An operator of up to 120 kg stands on this step behind a loader, in muddy boots, while driving by hand levers. Taking the outer face of the body's rear wall as datum, the step rests on that wall's 6 mm thick top edge and fits between two side plates 518 mm apart that run on 90 mm behind the wall; hip guards end 355 mm behind it, and the step must not stick out past them. Design for 1,200 N at the very rear edge, outdoors, and for 60 machines a year.

The step must carry a person at its free edge, shed mud and not catch on things. It is one flat plate of 8 mm S235, laser cut with no bend, and welded to the wall's edge and both sides.

It reaches 6 mm forward over the wall's edge and 345 back, inside the guards' 355. Beyond the side plates it is a cantilever of 255 mm. The weakest line is the first row of holes outside them, 120 behind the wall: 1,200 N × 225 mm on (518 - 5 × 32) × 8² / 6 mm³ gives 71 MPa, against a yield of 235.

The 23 holes of 32 mm let mud and water fall through, and their edges give the boots some grip. That alone is not enough: the holes lie flush, and plain painted steel between them would be slippery under a muddy boot. So the whole top face gets a non-slip paint with grit of 0.5 to 1 mm. It is rolled on once the step is welded in and the body painted, and again wherever boots have worn it smooth. The rear corners have a 200 mm radius, so they do not hook a wall or a shin when the machine turns. Edges that a hand or leg meets are broken 0.3.

The part in CadQuery (millimetres):

```python
"""Platform."""

import cadquery as cq

EDGE_BREAK = 0.3  # on the cut edges that a hand or leg meets, which are brushed
SIDE_T, BODY_Z, SHELL_T = 6, 265, 6
INNER_Z = BODY_Z - SIDE_T
PLATFORM_L = 345
GUARD_T = 8

holes = [(-65 - 55 * i, 70 * k) for i in range(5) for k in range(-2, 3) if i < 4 or abs(k) < 2]

platform = (
    cq.Workplane("XY", origin=(-PLATFORM_L, 0, 0))
    .box(PLATFORM_L + SHELL_T, 2 * INNER_Z, GUARD_T, centered=(False, True, False))  # after welding, the whole top face gets non-slip paint with grit of 0.5 to 1 mm
    .edges("|Z and <X")
    .fillet(200)
    .cut(cq.Workplane("XY").pushPoints(holes).circle(32 / 2).extrude(GUARD_T))
    .faces("|Z")
    .edges()
    .chamfer(EDGE_BREAK)
)

result = platform
```
